Design the rear half of the hip cover for a person-shaped robot. It hides the joint between two leg posts and the trunk's frame and carries no load beyond knocks and wiping.

Datum: the robot's middle axis, heights from the floor, y to the rear.
1. The front half meets it on the plane y = 0, and the two are glued.
2. A flat former, from 876 to 884 mm high, is glued inside. Its edge lies about 148 mm to each side and 104 mm behind.
3. The trunk's cover starts at 886 mm.
4. The thighs end in flat lids that rise outward from 703.5 mm at the middle by 0.82 mm per mm. The cover's lower edge rests along them.
5. Posts, 30 mm square, come up through the lids 98 mm to each side.
6. Indoor use, 200 a year.

Nothing here carries weight, so a thin skin held by the former is enough. At 200 a year a vacuum-formed ABS shell, 2.5 mm thick and painted, needs only a one-sided tool. The tool is hollow, so the outside, which is seen, takes its shape.

The shell narrows by 1.5° from the parting plane toward the rear and so draws out of the tool. At the top it is 302 mm wide and 107 mm deep, which leaves a 0.2 mm bond line round the former. The edge at the parting stops 0.09 mm short, half of the glue line to the front half.

Below, two slanted cuts follow the thigh lids at 0.82 mm per mm. They leave the underside open for the posts and only a narrow bridge at the crotch, 718 mm high, whose outer edge is rounded. Inside, the bridge is cut level, while its underside rises by 1.2° toward the rear, so its wall thins from 2.5 mm at the parting to 2.0 mm at 26 mm behind it. It carries nothing, so that is enough.

CAD program (CadQuery, mm):

```python
"""Pelvis back."""

import math
from functools import cache
import cadquery as cq

SIDES = (1, -1)  # left (+x), right
FRONT, BACK = -1, 1
WALL = 2.5
EDGE = -0.09  # where the half of a formed shell ends, from its parting
DRAFT, END_DRAFT = 1.5, 1.2  # of the shells, from their parting; of their flat ends
RUN_OUT = 9  # how far a skin runs on past its parting, for the tool
LEG_X = 98
HIP_Z = 780
HIP_SLANT = 0.82
LID_T = 3
PELVIS = ((718, -42, 42, 20, 30, 2.1, 2.3), (730, -80, 80, 48, 60, 2.1, 2.3), (752, -114, 114, 68, 80, 2.1, 2.3), (786, -135, 135, 81, 92, 2.1, 2.4), (830, -141, 141, 88, 98, 2.2, 2.5),
          (856, -143, 143, 91, 101, 2.3, 2.6), (872, -151, 151, 98, 107, 2.4, 2.7), (898, -151, 151, 98, 107, 2.4, 2.7))
WAIST_Z = 886


def cos(degrees):
    return math.cos(math.radians(degrees))


def tan(degrees):
    return math.tan(math.radians(degrees))


@cache
def blend(rows):
    """The row at any share of the way through rows, on curves that never overshoot them."""
    steps = [math.hypot(b[0] - a[0], max(abs(v - u) for u, v in zip(a[1:5], b[1:5]))) for a, b in zip(rows, rows[1:])]
    rates = [[(v - u) / h for u, v in zip(a, b)] for a, b, h in zip(rows, rows[1:], steps)]
    slopes = [rates[0], *([2 * p * q / (p + q) if p * q > 0 else 0 for p, q in zip(a, b)] for a, b in zip(rates, rates[1:])), rates[-1]]

    def row(share):
        way, k = share * sum(steps), 0
        while k < len(steps) - 1 and way > steps[k]:
            way, k = way - steps[k], k + 1
        t, h = way / steps[k], steps[k]
        return [(1 + 2 * t) * (1 - t) ** 2 * a + t * (1 - t) ** 2 * h * p + t * t * (3 - 2 * t) * b + t * t * (t - 1) * h * q for a, b, p, q in zip(rows[k], rows[k + 1], slopes[k], slopes[k + 1])]

    return row


def skin_spot(rows, side, share, turn):
    """A point of the front or back skin; turn runs from 0 to pi between its two partings."""
    along, low, high, front, back, full_front, full_back = blend(rows)(share)
    deep, n = (back, full_back) if side == BACK else (front, full_front)
    if 0 < turn < math.pi:
        r = (abs(math.cos(turn)) ** n + math.sin(turn) ** n) ** (-1 / n)
        wide, out = r * math.cos(turn), r * math.sin(turn) * deep
    else:
        wide, out = (1, turn * deep) if turn <= 0 else (-1, (math.pi - turn) * deep)
    across = wide * ((high - low) / 2 - tan(DRAFT) * out)
    return (low + high) / 2 + across, side * out, along


def under_skin(rows, side, share, turn, wall):
    """The point that lies wall under the skin, and the way along the link there."""
    step = 0.004
    ahead, behind, left, right = (skin_spot(rows, side, share + i * step, turn + j * step) for i, j in ((1, 0), (-1, 0), (0, 1), (0, -1)))
    along = cq.Vector(*(a - b for a, b in zip(ahead, behind)))
    normal = cq.Vector(*(a - b for a, b in zip(left, right))).cross(along).normalized() * side
    return cq.Vector(*skin_spot(rows, side, share, turn)) - normal * wall, along


def skin(rows, side, wall=0, shut=(False, False), past=0, count=32):
    """The front or back half of a link's body, wall under its skin, to past beyond the parting y = 0.
    A room runs out through an open end, and stops a wall short of a shut one."""
    sections = []
    for k in range(count):
        row = blend(rows)(k / (count - 1))
        over = (RUN_OUT + 2) / row[3 if side == FRONT else 4]
        spots = [under_skin(rows, side, k / (count - 1), -over + j * (math.pi + 2 * over) / 26, wall) for j in range(27)]
        points = [p for p, _ in spots]
        if k in (0, count - 1):
            level = row[0] + (1 if k else -1) * (-wall if shut[k > 0] else wall > 0)
            end = cq.Vector(0, (1 if k else -1) * side * tan(END_DRAFT) * shut[k > 0], 1)
            middle = cq.Vector((row[1] + row[2]) / 2, 0, level)
            points = [p + way * ((middle - p).dot(end) / way.dot(end)) for p, way in spots]
        sections.append(cq.Wire.assembleEdges([
            cq.Edge.makeSpline(points, parameters=list(range(27))),
            cq.Edge.makeLine(points[-1], points[0]),
        ]))
    half = cq.Workplane(origin=(0, side * (150 - past), 810)).box(400, 300, 400)
    return cq.Workplane(obj=cq.Solid.makeLoft(sections)).intersect(half)


HIP_ANGLE = math.degrees(math.atan(HIP_SLANT))
CROTCH_Z = HIP_Z + LID_T / cos(HIP_ANGLE) - LEG_X * HIP_SLANT


def groin_cut(s):
    reach = PELVIS[-1][2] + 10
    return (
        cq.Workplane("XZ")
        .polyline([(0, CROTCH_Z), (s * reach, CROTCH_Z), (s * reach, CROTCH_Z + reach * HIP_SLANT)])
        .close()
        .extrude(150, both=True)
    )


def pelvis_skin(side, wall=0, past=0):
    body = skin(PELVIS, side, wall, (True, False), past, count=44)
    return body.faces("<Z").edges(">Y" if side == BACK else "<Y").fillet(6 - wall)  # the crotch


side = BACK

pelvis = (
    pelvis_skin(side, past=EDGE)
    .cut(pelvis_skin(side, WALL, 1))
    # the crotch is level inside
    .cut(cq.Workplane(origin=(0, 0, PELVIS[0][0] + WALL)).box(50, 52, 2, centered=(True, True, False)))
    .cut(cq.Workplane(origin=(0, 0, WAIST_Z + EDGE)).box(400, 400, 50, centered=(True, True, False)))
)
for s in SIDES:
    pelvis = pelvis.cut(groin_cut(s))

result = pelvis
```
